We need the tyre for the driven wheels of a 190 g classroom robot, 120,000 a year. It runs on tables, paper track sheets and wooden ramps.

Datum: the wheel's axis and the middle plane of the tyre. The axle is 21.5 mm above the floor. The plastic rim is 38 mm across and reaches 4.5 mm outboard and 5.6 mm inboard of the middle plane. A bead, 2.4 mm wide and 0.5 mm high with sloping sides, runs round the rim at the middle plane. The inboard end of the rim, whose wall spans radius 17.7 to 19, has three notches at 120 degrees, each 3.6 mm wide and 2.4 mm long.

Each wheel carries about 1 N, 25 N under a hand. The motor can give 0.12 N m when the wheel is held. A teacher must be able to change the tyre by hand, without glue.

The tyre must grip smooth surfaces, stay on without glue and not creep round the rim. Natural rubber does the first and stretches enough for the second. The bore is 37.4 mm, so the 38 mm rim stretches it by 1.6 %, and a groove in the bore takes the bead.

Three lugs, 3.4 mm wide, reach inward into the rim's notches. At 0.12 N m they share 0.12 / 0.0183 = 6.6 N, so the torque doesn't depend on friction alone.

The axle height sets the outside at 43 mm. The tyre is 9 mm wide, with edges rounded to 0.9 mm. The tread has 32 slanted blocks a side, 0.8 mm deep, and the two sides are staggered by 3 degrees.

It is compression moulded in two halves that meet in a 0.9 mm centre groove. The flash stays down there, off the running surface. Between that groove and the bead's groove 1.45 mm of rubber remains.

The model, in build123d:

```python
"""Tyre."""

from build123d import *

TYRE_D, TYRE_W, TYRE_EDGE_R = 43, 9, 0.9
TREAD_BLOCKS, TREAD_DEPTH, TREAD_GROOVE, TREAD_SWEEP, TREAD_STAGGER = 32, 0.8, 0.9, 2.4, 3
RIM_D = 38
RIM_W = 10.1
RIM_BORE = 35.4
BEAD_W, BEAD_H = 2.4, 0.5  # keeps the tyre on the rim
LUG_W, LUG_L = 3.4, 2.4
TYRE_STRETCH = 0.6  # the bore of the tyre is this much smaller than the rim
TYRE_Z = RIM_W - TYRE_W / 2

tread, seat, half = TYRE_D / 2, (RIM_D - TYRE_STRETCH) / 2, TYRE_W / 2
with BuildPart() as groove:
    with BuildSketch(Plane.YZ.offset(tread - TREAD_DEPTH)):
        edge = half + 0.2
        Polygon((TREAD_SWEEP / 2 - TREAD_GROOVE / 2, 0), (TREAD_SWEEP / 2 + TREAD_GROOVE / 2, 0),
                (TREAD_GROOVE / 2 - TREAD_SWEEP / 2, edge), (-TREAD_GROOVE / 2 - TREAD_SWEEP / 2, edge), align=None)
    extrude(amount=2 * TREAD_DEPTH)
with BuildPart() as tyre:
    with BuildSketch(Plane.XZ) as section:
        Polygon((seat, -half), (tread, -half), (tread, half), (seat, half), (seat, BEAD_W / 2), (seat + BEAD_H, BEAD_W / 2 - BEAD_H),
                (seat + BEAD_H, BEAD_H - BEAD_W / 2), (seat, -BEAD_W / 2), align=None)
        fillet(section.vertices().group_by(Axis.X)[-1], TYRE_EDGE_R)
        with Locations((tread, 0)):
            Rectangle(2 * TREAD_DEPTH + 0.1, TREAD_GROOVE, mode=Mode.SUBTRACT)
    revolve(axis=Axis.Z)
    with PolarLocations(0, TREAD_BLOCKS):
        add(groove.part, mode=Mode.SUBTRACT)
    with PolarLocations(0, TREAD_BLOCKS, TREAD_STAGGER):
        add(groove.part.mirror(Plane.XY), mode=Mode.SUBTRACT)
    # three lugs key the tyre to the rim
    with Locations((0, 0, -TYRE_Z)), PolarLocations(RIM_BORE / 2, 3):
        Box(seat - RIM_BORE / 2 + 0.2, LUG_W, LUG_L, align=(Align.MIN, Align.CENTER, Align.MIN))

result = tyre.part
```
